- A humanoid's backbone: everything above the waist hangs on it.
- Datum: the lean drive's axis, normal to the plate; x sideways to the figure's right, z up, mm.
- Lean drive: 76 mm pilot, twelve M4 on a 57 mm circle, and a sensing rod with a 6 mm spigot on the axis.
- Shoulder mounts: M6 threads at x ±113 and ±141, z 294 and 378; 4 mm pins at x ±127, same heights.
- Neck shelf: M5 threads at x ±26, z 396.
- Front shells, screwed from behind: x ±62, z 230 and 393; x ±88, z 62; x ±40, z 68.
- Back shells: x ±88, z 95, 225 and 370; x ±64, z 55.
- Circuit board, M3: x ±50.5, z 119.5 and 210.5. Resistor, M3: 39.7 × 21.4 diagonal about z 190, the upper hole at −x. Cable clips, M4: x 17 and −18, z 80.
- Cables cross from back to front near z 260 to 305.
- Load: both shoulders together, 150 N m about x.
- 10 a year.

The shoulder mounts and neck shelf meet the plate's front face, and the lean drive a floor milled parallel to it, so a single flat plate holds them true to each other. It is laser cut from 10 mm aluminium 6061-T6. The mill then cuts the 76.04 mm pilot, 2 mm deep, and a jig in that pilot places the holes, which ties shoulders and neck to the lean axis.

The outline follows the loads: narrow at the drive, 204 mm wide behind the ribs and 294 mm at the shoulders. A window, 84 × 110 mm, lets the cables through.

The weakest section is at the window's lower corners, where 128 mm of width remains. Both shoulders at their peak bend it to 150,000 / (128 × 10² / 6) = 70 MPa, under a third of the alloy's yield.

Shoulder mounts get 6.6 mm clearance holes and 4.02 mm pin holes, so the pins place them and the screws only clamp. Back shells, board, resistor and clips screw into threads in the plate, without nuts.

The model, in CadQuery:

```python
"""Spine plate. Its y is the height over the stage, with the lean axis at y = 1290; x runs to the figure's right, and z = 0 is the front face."""

import math
import cadquery as cq

CLEAR = {2: 2.4, 3: 3.4, 4: 4.5, 5: 5.5, 6: 6.6, 8: 9}  # clearance holes
LEAD_IN, FIT = 0.5, 0.04  # chamfers; the play of a pilot
DOWEL_HOLE = 4.02
CLIP_SCREW = 8
TRUNK_D = 10
BRANCH_D = 8
LEAN_Z = 1290
SHOULDER_X = 240
SHOULDER_Z = 1626
BREAST_POSTS = [(x, z) for x in (-62, 62) for z in (1520, 1683)]
BACK_POSTS = [(x, z) for x in (-88, 88) for z in (1515, 1660)]
RIB_POSTS = [(-88, 1352), (-40, 1358), (40, 1358), (88, 1352)]
RIB_BACK_POSTS = [(-64, 1345), (64, 1345), (-88, 1385), (88, 1385)]
SIZES = {25: dict(out_z=21, out_d=76, out_pcd=57, out_n=12, out_m=4),
         20: dict(out_z=19, out_d=62, out_pcd=46, out_n=8, out_m=4)}
MOUNT_T, PILOT = 12, 2
ROD_HOLE = 6
ROD_SINK = 9
ADAPTER_T = 10
YOKES = {20: dict(reach=64)}
SPINE_T = 10
MOUNT_X = SHOULDER_X - YOKES[20]["reach"] - ADAPTER_T - SIZES[20]["out_z"]
MOUNT_SCREW = 42
MOUNT_ROWS = (6, 34)
NECK_PLATE_Z = 1680
NECK_SCREW_X = 26
SPINE = [(22, 1244), (52, 1272), (102, 1336), (102, 1540), (MOUNT_X, 1574), (MOUNT_X, 1678), (76, 1692)]
SPINE_WINDOW = (1590, 84, 110)  # y of its middle, width, height
MAIN_BOARD, MAIN_BOARD_Z, BOARD_EDGE = (110, 100), 1455, 4.5
MAIN_TRUNK = 30
SPINE_CLIP_Z = 1370  # the trunk cable and the waist's are clipped to the spine plate's back, under their plugs
DUMP_Z = 1480
DUMP_PITCH = (39.7, 21.4)  # of its two holes: the standard 50 W case, MIL-PRF-18546 style RE75
DUMP_HOLES = [(side * DUMP_PITCH[0] / 2, side * DUMP_PITCH[1] / 2) for side in (-1, 1)]


def mirrored(half):
    """A closed outline from its half at positive x."""
    return [*half, *[(-x, z) for x, z in reversed(half) if x]]


def circle_of(pcd, count, start=0):
    return [(pcd / 2 * math.cos(a), pcd / 2 * math.sin(a)) for a in (math.radians(start + 360 * k / count) for k in range(count))]


def seat_bore(d, depth):
    """A bore with a lead-in, entered at z = 0 on the lean axis."""
    r = d / 2
    return (
        cq.Workplane("XZ", origin=(0, LEAN_Z, 0))
        .polyline([(0, 0), (r + LEAD_IN, 0), (r, LEAD_IN), (r, depth), (0, depth)])
        .close()
        .revolve(360, (0, 0, 0), (0, 1, 0))
    )


def output_spots(size):
    s = SIZES[size]
    return circle_of(s["out_pcd"], s["out_n"], 180 / s["out_n"])


PELVIS_CABLES = {-1: TRUNK_D, 1: BRANCH_D}
MOUNT_HOLES, MOUNT_DOWELS = ([(side * (MOUNT_X - row), SHOULDER_Z + z) for side in (1, -1) for row in rows for z in (-MOUNT_SCREW, MOUNT_SCREW)] for rows in (MOUNT_ROWS, [sum(MOUNT_ROWS) / 2]))
NECK_HOLES = [(x, NECK_PLATE_Z + MOUNT_T / 2) for x in (-NECK_SCREW_X, NECK_SCREW_X)]
MAIN_HOLES = [(i * (MAIN_BOARD[0] / 2 - BOARD_EDGE), j * (MAIN_BOARD[1] / 2 - BOARD_EDGE)) for i in (1, -1) for j in (1, -1)]

window = (
    cq.Workplane("XY")
    .center(0, SPINE_WINDOW[0])
    .rect(*SPINE_WINDOW[1:])
    .extrude(SPINE_T)
    .edges("|Z")
    .fillet(15)
)

plate = (
    cq.Workplane("XY")
    .polyline(mirrored(SPINE))
    .close()
    .extrude(SPINE_T)
    .edges("|Z")
    .fillet(5)
    .cut(window)
    .cut(seat_bore(SIZES[25]["out_d"] + FIT, PILOT))
)

result = (
    plate.faces(">Z")
    .workplane(origin=(0, 0, SPINE_T))
    .pushPoints([(0, LEAN_Z)])
    .cskHole(ROD_HOLE, ROD_SINK, 90)
    .pushPoints([(x, LEAN_Z + y) for x, y in output_spots(25)])
    .hole(CLEAR[SIZES[25]["out_m"]])
    .pushPoints(NECK_HOLES + BREAST_POSTS + RIB_POSTS)
    .hole(CLEAR[5])
    .pushPoints(MOUNT_HOLES)
    .hole(CLEAR[6])
    .pushPoints(MOUNT_DOWELS)
    .hole(DOWEL_HOLE)
    .pushPoints(BACK_POSTS + RIB_BACK_POSTS)
    .hole(5)
    .pushPoints([(x, MAIN_BOARD_Z + z) for x, z in MAIN_HOLES] + [(-x, DUMP_Z + z) for x, z in DUMP_HOLES])
    .hole(3)
    .pushPoints([(side * (d / 2 + CLIP_SCREW - MAIN_TRUNK), SPINE_CLIP_Z) for side, d in PELVIS_CABLES.items()])
    .hole(4)
)
```
